In the little finger of a right prosthetic hand, a link bends the fingertip as the knuckle closes. Datum: its pin on the knuckle, x toward its pin on the fingertip, 31.1 mm away. y is toward the finger's back. Both pins are 2.01 mm.

It moves in a lane 1.4 mm wide, which it shares with two bush flanges of 4.8 mm diameter. Seen from the link, these shift as the finger closes:

- knuckle bush: from (−2.9, −5.2) to (3.9, −4.6);
- fingertip bush: from (27.8, 3.8) to (35.0, 3.1), always 5 mm from the second pin.

A 2 mm spring post stands on the link at (8, −1.5), on the side away from the finger's thumb side, and pulls with up to 4 N. Nothing may stand out on the other side.

A 30 N knock at the tip puts 270 N through the link. Open to dust and sweat. 200 a year.

The lane allows 1.2 mm of thickness with 0.1 mm on each side, so strength must come from the material: hard-rolled 301 strip, laser-cut. The eyes are made in a jig to 2.05 mm, for their fit on the pins.

A straight bar as wide as the eyes would run into the fingertip bush, so the link is cranked. A hollow of 3.3 mm radius passes under that bush, and one of 3 mm radius clears the knuckle bush when closed. The eyes have 2.1 mm radius, which leaves 0.5 mm to the fingertip bush.

At the crank the link is 2.9 mm wide and its middle lies 1.75 mm off the line of pull. 270 N then gives 78 MPa of tension and about 280 MPa of bending, 360 MPa in all, which spring-hard strip bears and soft stainless wouldn't.

The post's hole is countersunk to 2.8 mm, so its end can be riveted flush.

The part in FreeCAD (millimetres):

```python
"""Short coupling link."""

import math
import FreeCAD as App
import Part
from FreeCAD import Vector

FINGERS = {
    "index": ((97, 24.5, 1), 1, 38, 48, 42, 0),
    "middle": ((101, 5, 4.5), -1, 38, 48, 42, 0),
    "ring": ((97, -14, 5.5), 2.5, 38, 40, 30, 8),
    "little": ((87, -33, 2), 0, 32, 34.5, 30, 0),
}
JOINT_RISE = 2
PIN_D = 2
EYE_D = 2.05
LINK_THICK = 1.2
ANCHOR, HORN = (6, 48), (5, -62)  # pins of the coupling link on the lug and on the distal core
LINK_POST = (8, -1.5)
RIVET_HEAD = 2.8


def polar(radius, angle):
    return radius * math.cos(math.radians(angle)), radius * math.sin(math.radians(angle))


def heading(a, b):
    return math.degrees(math.atan2(b[1] - a[1], b[0] - a[0]))


def contour(*corners):
    """A face bounded, anticlockwise, by arcs (x, y, radius) and their tangents. A negative radius is hollow, 0 is sharp."""
    following = corners[1:] + corners[:1]
    spans = []
    for (x0, y0, r0), (x1, y1, r1) in zip(corners, following):
        angle = heading((x0, y0), (x1, y1)) - math.degrees(math.acos((r0 - r1) / math.hypot(x1 - x0, y1 - y0)))
        out = Vector(*polar(1, angle), 0)
        spans.append((Vector(x0, y0, 0) + out * r0, Vector(x1, y1, 0) + out * r1, angle))
    edges = []
    for (a, b, start), (c, _, end), (x, y, r) in zip(spans, spans[1:] + spans[:1], following):
        edges.append(Part.LineSegment(a, b).toShape())
        if (c - b).Length > 1e-6:
            # convex arcs turn anticlockwise, hollow ones clockwise
            turn = (end - start) % 360 - (360 if r < 0 else 0)
            middle = Vector(x, y, 0) + Vector(*polar(r, start + turn / 2), 0)
            edges.append(Part.Arc(b, middle, c).toShape())
    return Part.Face(Part.Wire(edges))


def turned(*profile):
    """Revolves a profile of (diameter, z) about the z axis."""
    points = [Vector(d / 2, 0, z) for d, z in profile]
    section = Part.Face(Part.makePolygon(points + points[:1]))
    return section.revolve(Vector(0, 0, 0), Vector(0, 0, 1), 360)


def coupling_length(proximal):
    horn = polar(*HORN)
    return round(math.dist(polar(*ANCHOR), (proximal + horn[0], JOINT_RISE + horn[1])), 1)


def rivet_shank():
    """The countersunk end of the link's spring post, or its hole."""
    return turned((0, 0), (RIVET_HEAD, 0), (PIN_D, (RIVET_HEAD - PIN_D) / 2), (PIN_D, LINK_THICK), (0, LINK_THICK))


proximal = FINGERS["little"][2]

length = coupling_length(proximal)
knee = length - 5
link = contour((0, 0, 2.1), (3.3, -4.4, -3), (*LINK_POST, 2.1), (13, -5.9, -4), (knee, 4.8, 8), (length, 0, 2.1), (knee + 0.3, 3, -3.3), (5, 5.6, -4)).extrude(Vector(0, 0, LINK_THICK))
for x in (0, length):
    link = link.cut(Part.makeCylinder(EYE_D / 2, LINK_THICK, Vector(x, 0, 0)))
link = link.cut(rivet_shank().translated(Vector(*LINK_POST, 0)))

result = link
Part.show(result)
```
